This part holds a rover's wheel axle on the outside of a 10 mm hull plate, and slides 3 mm toward the rover's middle and 11 mm away from it to tension a chain. With the plate's outer face as zero and outward positive, it takes two roller bearings 30 x 62 x 16 mm starting at -9 and 44, a 68 x 8 mm shaft seal ending at 74 and a 55 x 7 mm seal starting at -19; the plate has a slot 76.4 mm high with its end centres 14 mm apart, and six M8 threads on a 138 mm circle at 50, 90, 130, 230, 270 and 310° from the sliding line, on which a jack screw pushes the part's rim from a block 92 mm from the axle. The inner bearing brings up to 19 kN, water and grit must stay out of hull and bearings, and 48 are needed a year.

Bearings, seals and flange all centre on one axis, so the part is turned, with the bearing bore finished in one chucking. In 6061 it stays light, and 19 kN over a 62 x 16 mm seat is only 19 MPa.

The body is 78 mm across, which leaves 8 mm round the outer bearing. Both outer rings slide into a 62.02 mm bore, from a shoulder at the inner end to a circlip at the outer. A 76 mm spigot fits the hull's slot with 0.2 mm above and below, and so guides the sliding.

The flange is 164 x 10 mm. Its six holes are slots 9 mm wide with centres 14 mm apart, the full travel. None lies on the sliding line, which leaves solid rim for the jack screw. At either end of travel the hull's slot reaches 52.2 mm from the axis. The O-ring's groove begins at 55.75 mm, so it always seals on whole plate.

The model, in CadQuery:

```python
"""Axle housing."""

import math

import cadquery as cq

BEARING_D = 62
BEARING_W = 16
INNER_BEARING = -9
OUTER_BEARING = 44
CARRIER_D, CARRIER_T, CARRIER_BODY, CARRIER_L, CARRIER_HOLE, CARRIER_SPIGOT = 164, 10, 78, 74, 76.4, 19
CARRIER_PCD, CARRIER_ANGLES = 138, (50, 90, 130, 230, 270, 310)
CARRIER_RING_R, FACE_GROOVE, CLIP_GROOVE, AXLE_SEAL, GREASE_SEAL = 57, (2.5, 1.55), (65, 2.15), (68, 8), (55, 7)
TAKE_UP = 14
BEARING_SLIP = 0.02  # an outer ring slides into an H7 bore, so fitting it puts no force through the rollers
CLEAR = {2.5: 2.9, 3: 3.4, 4: 4.5, 5: 5.5, 6: 6.6, 8: 9, 10: 11}


def face_groove(r, z=0):
    """For an O-ring of 2 mm cord in a face that looks down."""
    near, far = r - FACE_GROOVE[0] / 2, r + FACE_GROOVE[0] / 2
    return cq.Workplane("XY", origin=(0, 0, z)).circle(far).circle(near).extrude(FACE_GROOVE[1])


CARRIER_SCREWS = [
    (CARRIER_PCD / 2 * math.cos(math.radians(angle)), CARRIER_PCD / 2 * math.sin(math.radians(angle)))
    for angle in CARRIER_ANGLES
]
HUB_AT = OUTER_BEARING + BEARING_W

spigot, bore, (groove_d, groove_w) = CARRIER_HOLE / 2 - 0.2, (BEARING_D + BEARING_SLIP) / 2, CLIP_GROOVE
seal, seal_at, throat = AXLE_SEAL[0] / 2, CARRIER_L - AXLE_SEAL[1], GREASE_SEAL[0] / 2
flange, body = CARRIER_D / 2, CARRIER_BODY / 2

# Half a section through the housing, as radius and z
housing = (
    cq.Workplane("XZ")
    .moveTo(throat + 0.8, -CARRIER_SPIGOT)
    .lineTo(spigot - 1, -CARRIER_SPIGOT)
    .lineTo(spigot, -CARRIER_SPIGOT + 1)
    .lineTo(spigot, 0)
    .lineTo(flange - 0.5, 0)
    .lineTo(flange, 0.5)
    .lineTo(flange, CARRIER_T - 1)
    .lineTo(flange - 1, CARRIER_T)
    .lineTo(body + 6, CARRIER_T)
    .tangentArcPoint((body, CARRIER_T + 6), relative=False)
    .lineTo(body, CARRIER_L - 1)
    .lineTo(body - 1, CARRIER_L)
    .lineTo(seal + 0.8, CARRIER_L)
    .lineTo(seal, CARRIER_L - 0.8)
    .lineTo(seal, seal_at)
    .lineTo(bore + 0.8, seal_at)
    .lineTo(bore, seal_at - 0.8)
    .lineTo(bore, INNER_BEARING)
    .lineTo(throat, INNER_BEARING)
    .lineTo(throat, -CARRIER_SPIGOT + 0.8)
    .close()
    .revolve(360, (0, 0, 0), (0, 1, 0))
)

circlip = cq.Workplane("XY", origin=(0, 0, HUB_AT)).circle(groove_d / 2).extrude(groove_w)  # DIN 472 circlip
slots = (
    cq.Workplane("XY")
    .pushPoints(CARRIER_SCREWS)
    .slot2D(TAKE_UP + CLEAR[8], CLEAR[8])
    .extrude(CARRIER_T)
)

result = housing.cut(circlip).cut(face_groove(CARRIER_RING_R)).cut(slots)
```
